We need a true seat for the inner ring of a slewing bearing on a welded 15 mm steel bulkhead that is too large to machine, on an outdoor carrier built 20 times a year. The ring has a bore of 234 mm, an outside of 308 mm and twelve M12 threads on a 264 mm circle, screwed through the bulkhead; the outer ring turns around it from 308.6 mm, a 2 mm bed of casting resin is poured between seat and ring after welding, and a harness passes through a 150 mm hole in the middle. The seat has to centre the ring and pass on 10 kN m at rest and 20 kN m in bumps.

Since the bulkhead can't go onto a mill, the accurate faces belong on a small ring that can. I cut it by laser from S355, 304 mm outside and 196 mm inside, and mill it down to 8 mm outside a lip that stands 4 mm higher.

The lip is 233.6 mm across, so it centres the 234 mm bore with 0.2 mm all round. The resin takes 2 mm of its height, and the other 2 mm enter the ring. The outside stays within the inner ring's 308 mm, clear of the part that turns.

Twelve 13.5 mm holes pass the M12 screws. A 5 mm fillet seam round the 196 mm bore holds the seat on the bulkhead; it lies inside the bearing's bore, so that it doesn't touch the resin's face. Plug welds there would have to run through the lip's full 12 mm, and a plug weld wants a hole at least 8 mm wider than the plate is thick: 20 mm, which the 18.8 mm wide lip can't hold. For the seam, the bulkhead shows 23 mm wide inside the seat, and the jig stays open in the middle for the torch. A seam round the rim does the rest. The model below draws neither seam. The seat is screwed to a flat jig while it is welded, and the resin takes up what still warps.

CAD program (FreeCAD, mm):

```python
"""Inner ring seat."""

import FreeCAD as App
import Part
from FreeCAD import Vector
from math import cos, radians, sin

RING_ID = 234
RING_INNER_PCD = 264
RING_SCREWS = 12
SEAT_T = 8
SEAT_LIP = 4
INNER_SEAT = (304, 196)
INNER_LIP = RING_ID - 0.4
CLEAR = {3: 3.4, 4: 4.5, 5: 5.5, 6: 6.6, 8: 9, 10: 11, 12: 13.5, 16: 17.5}  # ISO 273 medium


def polar(r, angle):
    return r * cos(radians(angle)), r * sin(radians(angle))


def circle_of(pcd, count, start=0):
    return [polar(pcd / 2, start + 360 * k / count) for k in range(count)]


def holes(points, d, depth):
    """Holes that start on the XY plane and run along its normal."""
    return [Part.makeCylinder(d / 2, depth, Vector(x, y, 0)) for x, y in points]


def ring_seat(outside, bore, lip, pcd, start):
    """A machined ring on a bulkhead, whose lip (from the bore out to this diameter) centres one ring of the slewing bearing; it is seamed at its bore and rim"""
    seat = Part.makeCylinder(outside / 2, SEAT_T)
    seat = seat.fuse(Part.makeCylinder(lip / 2, SEAT_T + SEAT_LIP)).removeSplitter()
    seat = seat.cut(Part.makeCylinder(bore / 2, SEAT_T + SEAT_LIP))
    seat = seat.cut(holes(circle_of(pcd, RING_SCREWS, start), CLEAR[12], SEAT_T))
    return seat.removeSplitter()


result = ring_seat(*INNER_SEAT, INNER_LIP, RING_INNER_PCD, 0)
Part.show(result)
```
